A soft tyre for a robot car of just under 1 kg that steers by skidding.
- It sits on a rigid rim with a seat of radius 24 mm, 22 mm wide, between two flanges 1.5 mm thick and of radius 26 mm.
- Rolling radius: 33.5 mm, which sets the car's ride height.
- Nothing may reach more than 15 mm inboard of the wheel's mid-plane, where bolt heads begin.
- Load is about 3 N standing and 10 N over bumps, with up to 0.08 N m of drive torque. In turns on the spot the tread slides sideways.
- Smooth indoor floors; it needs grip and must not mark them.
- Fitted by hand without glue, and removable.
- 20,000 a year.

With only 3 N on it, a solid tyre this thick would hardly flatten. I make it hollow, with a 2.4 mm wall and open toward the rim, so that it can give a little and put more tread on the floor. How much it gives is to be tested.

TPE moulds like any thermoplastic and is soft enough to be stripped off the core that forms the hollow. The same stretch lets a pupil pull it over the flanges. The beads are moulded at radius 23.5 mm for a 24 mm seat. That 2% stretch, with the flanges on both sides, holds the tyre without glue.

It is 26 mm wide, so it covers the rim's edges by 0.5 mm a side. The crown falls away toward R4.6 shoulders, which keeps a sharp edge from digging in when the wheel slides sideways. Four grooves round the tread and 48 across it, all 0.6 to 0.7 mm wide, are only about 0.7 mm deep near the middle, to leave some 1.7 mm of wall beneath.

CAD program (CadQuery, mm):

```python
"""Tyre."""

import math

import cadquery as cq

TYRE_R, TYRE_W, SHOULDER_R, RIM_R, RIM_W = 33.5, 26, 4.6, 26, 25
TREAD_PITCHES, GROOVE_W, GROOVE_DEPTH, GROOVE_Z = 48, 0.7, 0.6, (-8, -2.7, 2.7, 8)
TREAD_LINE = [(3.3, -12.5), (2.9, -8), (1.5, -2.7), (-1.5, 2.7), (-2.9, 8), (-3.3, 12.5)]
SEAT_R, FLANGE_T, TYRE_WALL, TYRE_STRETCH = 24, 1.5, 2.4, 0.5


def turned(profile):
    """Revolves (radius, z) points about an upright axis."""
    return cq.Workplane("XZ").polyline(profile).close().revolve(360, (0, 0, 0), (0, 1, 0))


def tyre_section(depth, foot):
    """The carcass as (radius, z), a depth under its surface: flat crown, round shoulders, sidewalls down to the radius foot."""
    top, corner, crown = TYRE_W / 2 - depth, TYRE_R - 1.1 - depth, TYRE_R - depth
    turn = math.atan2(top - GROOVE_Z[2], crown - corner)
    setback = (SHOULDER_R - depth) * math.tan(turn / 2)
    side_r = corner - setback
    tread_r, tread_z = corner + setback * math.cos(turn), top - setback * math.sin(turn)
    return (
        cq.Workplane("XZ")
        .moveTo(foot, -top)
        .lineTo(side_r, -top)
        .tangentArcPoint((tread_r, -tread_z), relative=False)
        .lineTo(crown, -GROOVE_Z[2])
        .lineTo(crown, GROOVE_Z[2])
        .lineTo(tread_r, tread_z)
        .tangentArcPoint((side_r, top), relative=False)
        .lineTo(foot, top)
        .close()
    )


bead_r, bead_z = SEAT_R - TYRE_STRETCH, RIM_W / 2 - FLANGE_T  # beads and hollow
floor = [(TYRE_R - GROOVE_DEPTH, GROOVE_Z[2]), (TYRE_R - GROOVE_DEPTH - 0.75, 9.2), (TYRE_R - 2.7, 11.4), (TYRE_R - 2.7, TYRE_W), (TYRE_R + 2, TYRE_W)]
sides = [(y + GROOVE_W / 2, z) for y, z in TREAD_LINE] + [(y - GROOVE_W / 2, z) for y, z in reversed(TREAD_LINE)]
sipe = (
    cq.Workplane("YZ", origin=(RIM_R, 0, 0))
    .polyline(sides)
    .close()
    .extrude(TYRE_R)
    .intersect(cq.Workplane("XZ").polyline(floor + [(r, -z) for r, z in reversed(floor)]).close().extrude(5, both=True))
)

tyre = (
    tyre_section(0, RIM_R + 0.05)
    .revolve(360, (0, 0, 0), (0, 1, 0))
    .edges("%CIRCLE")
    .filter(lambda e: RIM_R < e.radius() < RIM_R + 0.1)
    .chamfer(0.8)
)
tyre = tyre.union(turned([(bead_r, -bead_z), (RIM_R + 1, -bead_z), (RIM_R + 1, bead_z), (bead_r, bead_z)]))
tyre = tyre.cut(tyre_section(TYRE_WALL, RIM_R + 1.5).revolve(360, (0, 0, 0), (0, 1, 0)))
tyre = tyre.cut(
    turned([(0, TYRE_WALL - bead_z), (RIM_R, TYRE_WALL - bead_z), (RIM_R + 1.5, TYRE_WALL - TYRE_W / 2), (RIM_R + 1.5, TYRE_W / 2 - TYRE_WALL),
            (RIM_R, bead_z - TYRE_WALL), (0, bead_z - TYRE_WALL)])
)
for z in GROOVE_Z:
    root = TYRE_R - GROOVE_DEPTH - 0.1 - 0.12 * (abs(z) - GROOVE_Z[2])
    tyre = tyre.cut(
        turned([(root, z - GROOVE_W / 2), (TYRE_R + 1, z - GROOVE_W / 2), (TYRE_R + 1, z + GROOVE_W / 2), (root, z + GROOVE_W / 2)])
    )
sipes = (
    cq.Workplane("XY")
    .polarArray(0, 180 / TREAD_PITCHES, 360, TREAD_PITCHES)
    .eachpoint(lambda loc: sipe.val().moved(loc))
)
tyre = tyre.cut(sipes)

result = tyre
```
